- It carries one end of a wheel axle at the side of a floating hull, and keeps water out.
- Datum: the end face of the hull's ABS collar; distances run outward along the axle.
- Collar: 20.6 mm outside; bore 16.2 at the mouth, narrowing 0.55° a side inward.
- Axle: 5.95 mm, 179 rpm.
- Bush: 6 x 10 x 10, outside 10.03, from -5.1 to 4.9.
- Lip seal: 6 x 12 x 4, outside 12.2, from 4.9 to 8.9. It must be replaceable from outside.
- A rotating wheel hub, 12 across, starts at 10.9 on one side of the hull, and further out on the other.
- Load: 50 N across the axle. Water at 1 m depth, -30 °C.
- 16,000 a year, two per product.

Bush and seal must share one axis, so a single mould pin forms both seats. ABS suits the cement joint with the collar.

The shank is 16 across and 8 long, drafted like the collar's bore with 0.1 mm a side for cement. The head is 20 across and 9.8 long, which leaves 1.1 mm to the turning hub. Ten shallow flutes run down its side.

A plain moulded bore would have draft and grip the bush at one end only. Six straight ribs, 1.4 wide, stand at 9.95 mm instead and hold the 10.03 bush along its length. A 1.6 mm ledge stops it inside, with a 7.2 mm hole for the axle.

The seal goes in last and shuts the bush in. A bead 0.1 mm high retains it, low enough to strip off the mould pin and to let the seal be prised out.

The part in FreeCAD (millimetres):

```python
"""Axle boss. The fluted boss that holds a bush and a seal."""

from math import radians, tan

import FreeCAD as App
import Part
from FreeCAD import Vector

DRAFT, SLIGHT_DRAFT = 1, 0.55
PIN_SLOPE = tan(radians(SLIGHT_DRAFT))
BOSS_R, BOSS_L, BOSS_FLUTES = 10, 9.8, 10
SHANK_R, BOSS_SHANK = 8, 8  # cemented into the collar
SEAL_D, SEAL_W, BUSH_D, BUSH_L = 12, 4, 10, 10  # lip seal 6 x 12 x 4 and ISO 2795 bush 6 x 10 x 10
SEAL_BEAD = (0.1, 0.9)
BUSH_SEAT_D, CRUSH_RIBS, CRUSH_W, CRUSH_H = 9.95, 6, 1.4, 0.2  # the bush is pressed between ribs
AXLE_D = 6

ORIGIN, AXIS_Z = Vector(0, 0, 0), Vector(0, 0, 1)


def section(*points):
    """A closed outline of straight lines."""
    corners = [Vector(x, 0, z) for x, z in points]
    return Part.Face(Part.makePolygon(corners + corners[:1]))


SEAL_Z = BOSS_L - SEAL_BEAD[1] - SEAL_W
BUSH_Z, LEDGE_R = SEAL_Z - BUSH_L, AXLE_D / 2 + 0.6

tip = SHANK_R - BOSS_SHANK * PIN_SLOPE
shank = ((SHANK_R, 0), (tip, 0.6 - BOSS_SHANK), (tip - 0.6, -BOSS_SHANK))
bead, bore = (SEAL_D - SEAL_BEAD[0]) / 2, BUSH_SEAT_D / 2 + CRUSH_H
seats = ((bead + 0.3, BOSS_L), (bead, BOSS_L - 0.5), (bead + SEAL_BEAD[0], SEAL_Z + SEAL_W), (bead, SEAL_Z), (bore + BUSH_L * PIN_SLOPE, SEAL_Z), (bore, BUSH_Z))

boss = Part.makeCone(BOSS_R, BOSS_R - BOSS_L * tan(radians(DRAFT)), BOSS_L)
boss = boss.makeFillet(1.5, [e for e in boss.Edges if e.CenterOfMass.z > BOSS_L - 0.01])

flute = Part.makeCone(1.5, 1.8, BOSS_L, Vector(BOSS_R + 0.9, 0, 0))
boss = boss.cut([flute.rotated(ORIGIN, AXIS_Z, i * 360 / BOSS_FLUTES) for i in range(BOSS_FLUTES)])

boss = boss.fuse(section((0, 0), *shank, (0, -BOSS_SHANK)).revolve(ORIGIN, AXIS_Z, 360))
cavity = section((0, BOSS_L), *seats, (LEDGE_R, BUSH_Z), (LEDGE_R, BUSH_Z - 1.6), (BUSH_D / 2, BUSH_Z - 1.6), (BUSH_D / 2 + 0.2, -BOSS_SHANK), (0, -BOSS_SHANK))
boss = boss.cut(cavity.revolve(ORIGIN, AXIS_Z, 360))

rib = Part.makeBox(1, CRUSH_W, BUSH_L - 0.5, Vector(bore - 0.5, -CRUSH_W / 2, BUSH_Z))
rib = rib.cut(Part.makeCylinder(BUSH_SEAT_D / 2, BUSH_L, Vector(0, 0, BUSH_Z)))
boss = boss.multiFuse([rib.rotated(ORIGIN, AXIS_Z, i * 360 / CRUSH_RIBS) for i in range(CRUSH_RIBS)])

result = boss.removeSplitter()
Part.show(result)
```
